Halfway along a robot's forearm, one toothed belt hands its drive over to a second one. Design the pulley that joins them.

Measured along a fixed 12 mm post, from its shoulder:
- Two HTD 5M belts, 9 mm wide, centred at 5.5 and 19.5 mm. Each needs 24 teeth, and both run at the same speed. Their other pulleys have flanges.
- Two ball bearings, 12 x 24 x 6 mm, at 0 to 6 and 15 to 21 mm, with a 9 mm steel spacer between their inner rings.
- A washer of 15 mm and a screw head hold the inner rings; they end at 25 mm.
- A cover lies at 28.7 mm.

The belts are endless and are slid on from the free end with everything in place. Each pulls with about 47 N at peak, at up to 4,330 rpm. 400 pulleys a year.

Endless belts that slide on from the end rule out flanges here; the flanged pulleys at the far ends keep them in track. So this is one plain drum, 25 mm long and 37.1 mm across, with two toothed bands 11 mm wide for the 9 mm belts. Loads are small, so I turn it from 6061.

Between the bands a relief 3 mm wide goes down to 32 mm, just below the tooth roots at 32.7 mm. The grooves are milled from each end and run out into it. About 4 mm of wall remain over the bearings.

Sharp tooth tips would cut into the roots of the belts' teeth. Both edges of every groove are therefore rounded to 0.4 mm, much as the HTD 5M profile has them.

The bearing seats are 23.99 mm, a light press. A lip between the outer rings is 8.7 mm long, 0.3 mm shorter than the spacer. The inner rings therefore meet the spacer first, and the screw clamps steel on steel instead of squeezing the balls.

The far end stands 4 mm beyond the second bearing, so washer and screw head are sunk inside the drum.

The part in CadQuery (millimetres):

```python
"""Idler pulley."""

import math
import cadquery as cq

LEAD = 0.5  # lead-in chamfer of seats and spigots
SMALL_GRIP = 0.01
BELT_PITCH = 5
BELT_LINE = 0.57
GROOVE_R, GROOVE_SUNK = 1.6, 0.6  # a pulley's groove: radius, and its centre under the rim
TIP_ROUND = 0.4  # on both edges of each groove; sharp tips would cut the belts
TOOTH_W = 11  # of the pulleys that are made
J6_TEETH = (24, 107, 90)
SMALL_BEARING = (12, 24, 6)  # 6901
OUTER_BELT_Y, INNER_BELT_Y = 92, 78
IDLER_SPACER, LIP_ROOM = (12.2, 15, 9), 0.3  # between the idler's inner rings; the pulley's lip is so much shorter, and nothing is clamped through the balls


def pitch_r(teeth):
    return teeth * BELT_PITCH / math.tau


def pulley_rim(teeth):
    return pitch_r(teeth) - BELT_LINE


def grooves(teeth, low, high):
    """The round-bottomed grooves of an HTD 5M pulley; one lies on +x."""
    r = pulley_rim(teeth) - GROOVE_SUNK
    return (
        cq.Workplane("XY", origin=(0, 0, low))
        .polarArray(r + 1.5, 0, 360, teeth)
        .slot2D(3 + 2 * GROOVE_R, 2 * GROOVE_R)
        .extrude(high - low)
    )


IDLER_L, IDLER_RELIEF_R, BEARING_LIP = OUTER_BELT_Y - INNER_BELT_Y + TOOTH_W, 16, 1.5  # it has no flange: the belts slide on from its end
IDLER_BEARINGS = (0, SMALL_BEARING[2] + IDLER_SPACER[2])
_rim, _seat, _floor = pulley_rim(J6_TEETH[0]), (SMALL_BEARING[1] - SMALL_GRIP) / 2, IDLER_BEARINGS[1] - LIP_ROOM
IDLER_PROFILE = [(_rim, 0), (_rim, TOOTH_W), (IDLER_RELIEF_R, TOOTH_W), (IDLER_RELIEF_R, IDLER_L - TOOTH_W), (_rim, IDLER_L - TOOTH_W), (_rim, IDLER_L),
                 (_seat + LEAD, IDLER_L), (_seat, IDLER_L - LEAD), (_seat, _floor), (_seat - BEARING_LIP, _floor),
                 (_seat - BEARING_LIP, SMALL_BEARING[2]), (_seat, SMALL_BEARING[2]), (_seat, LEAD), (_seat + LEAD, 0)]

pulley = (
    cq.Workplane("XZ")
    .polyline(IDLER_PROFILE)
    .close()
    .revolve(360, (0, 0, 0), (0, 1, 0))
    .cut(grooves(J6_TEETH[0], 0, IDLER_L))
)

result = (
    pulley.edges("|Z")
    .filter(lambda e: math.hypot(e.Center().x, e.Center().y) > _rim - 0.01)
    .fillet(TIP_ROUND)
)
```
